This nut clamps a toggle switch to the front of a synthesizer module, where the player sees it against a black panel. The switch's bush has a 1/4-40 UNS thread, 6.35 mm across. It comes through a 6.65 mm hole and stands 4 mm proud of the panel. The handle can't be taken off; it is about 5.2 mm across at its widest, and the nut has to pass over it. The fitter works from the front with a pin spanner whose pins fit 1 mm slots. A key stops the bush from turning, so the nut only has to hold the clamp against finger force on the handle. Indoor use. We need 1,500 a year, with no money for tooling.

At 1,500 a year without tooling, this is a bar-turning job: aluminium 6061-T6 from 10 mm bar, with seat and thread cut in one chucking so that they are square to each other. It is then slotted, tumbled and anodised black to match the panel.

The thread is about 5.66 mm inside, so the nut clears the handle. At 9.3 mm across, it bears on a ring 1.3 mm wide around the panel's hole. A height of 2.5 mm gives nearly four turns of thread and leaves 1.5 mm of the bush showing.

The spanner sets the slots: one pass of a 1 mm ball mill straight across cuts both, 0.8 mm deep with round bottoms, and 1.7 mm of nut stays solid below. The front rim is rounded to 0.5 mm for the fingers, and a 0.1 mm chamfer at the seat leads the thread on.

The part in CadQuery (millimetres):

```python
"""Toggle nut."""

import cadquery as cq

TOGGLE_NUT = (9.3, 2.5, 0.5)
NUT_SLOT, NUT_LEAD = (1, 0.8), 0.1  # round-bottomed slots for a pin spanner
TOGGLE_BUSH = 6.35


def round_nut(bush, d, high, rim):
    wide, deep = NUT_SLOT
    nut = (
        cq.Workplane("XY")
        .circle(d / 2)
        .extrude(high)
        .faces(">Z")
        .edges()
        .fillet(rim)
        .faces(">Z")
        .workplane()
        .hole(bush)
        .faces("<Z")
        .edges(cq.selectors.RadiusNthSelector(0))
        .chamfer(NUT_LEAD)
    )
    slots = (
        cq.Workplane("YZ")
        .center(0, high)
        .slot2D(2 * deep, wide, 90)
        .extrude(d, both=True)
    )
    return nut.cut(slots)


result = round_nut(TOGGLE_BUSH, *TOGGLE_NUT)
```
